- Moves along a channel in a conveyor's side wall and presses two springs that tension the belt.
- Channel: 44 high, 19.3 deep, behind a lip 3 thick with a mouth 22 high. Datum: the lip's outer face, at the channel's mid-height.
- Drive: an M8 screw along the channel, 12.65 in from the datum. The nut must not turn with it. At the far end of travel the screw's tip stops 11.5 beyond the nut's near face.
- Springs: two, 15.4 outside diameter, 12.5 above and below the screw, bearing on one end face.
- An 8 mm shoulder bolt runs through each spring and must slide through the nut. Its 13 mm head stops on the opposite face.
- Force: up to 565 N from each spring.
- Occasional adjustment; oil, water and about 80 °C.
- Yearly need: 200.

The channel can stop the nut from turning, so the nut is simply a block that fits it. The body is 43.6 × 18.9 mm, with 0.4 play each way. A rib 21.6 high fills the mouth and stands 0.5 proud.

I mill it from flat S235 bar, because the M8 thread carries the whole tension and steel holds it better than aluminium. It is zinc-plated against water.

Its length is 16 mm, two thread diameters. At the end of travel the screw still reaches 11.5 mm in.

The shoulder bolts slide in 8.3 mm bores. Between each bore and the thread 4.3 mm of steel remains. The springs bend the block about the screw: 565 N × 12.5 mm = 7.1 N m over some 620 mm³ is 11 MPa.

The part in OpenSCAD (millimetres):

```openscad
// Take-up nut.

$fn = 96;

PLAY = 0.4;  // between sliding profiles
SIDE_T = 25;
WALL = 2.7;
CHANNEL_H = 44;
CHANNEL_MOUTH = 22;
CHANNEL_LIP = 3;
CHANNEL_W = SIDE_T - WALL - CHANNEL_LIP;
CHANNEL_U = CHANNEL_LIP + CHANNEL_W / 2;
RIB_PROUD = 0.5;
SPINDLE_D = 8;
SPINDLE_BORE = 8.3;
SPRING_V = 12.5;
TAKE_UP_NUT_L = 16;
HOLDER_H = CHANNEL_H - PLAY;
HOLDER_BACK = SIDE_T - WALL - PLAY / 2;
RIB_W = CHANNEL_MOUTH - PLAY;
RIB_ROOT = CHANNEL_LIP + PLAY / 2;
SIDES = [1, -1];  // above, below the screw
eps = 0.01;

// What runs in the profile's channel, with a rib in its mouth. x = 0 is the lip's outer face.
module slide(length) {
    difference() {
        translate([-RIB_PROUD, -length / 2, -HOLDER_H / 2])
            cube([RIB_PROUD + HOLDER_BACK, length, HOLDER_H]);
        // rebates for the channel's lips
        for (e = SIDES)
            translate([0, 0, e * (RIB_W + CHANNEL_H) / 2])
                cube([2 * RIB_ROOT, length + 2 * eps, CHANNEL_H], center = true);
    }
}

// A bore along y, at height z in the middle of the channel
module bore(d, z = 0) {
    translate([CHANNEL_U, 0, z])
        rotate([90, 0, 0])
            cylinder(d = d, h = TAKE_UP_NUT_L + 2 * eps, center = true);
}

// Runs on the spindle, and the spring bolts slide through it
module take_up_nut() {
    difference() {
        slide(TAKE_UP_NUT_L);
        bore(SPINDLE_D);  // M8
        for (e = SIDES)
            bore(SPINDLE_BORE, e * SPRING_V);
    }
}

take_up_nut();
```
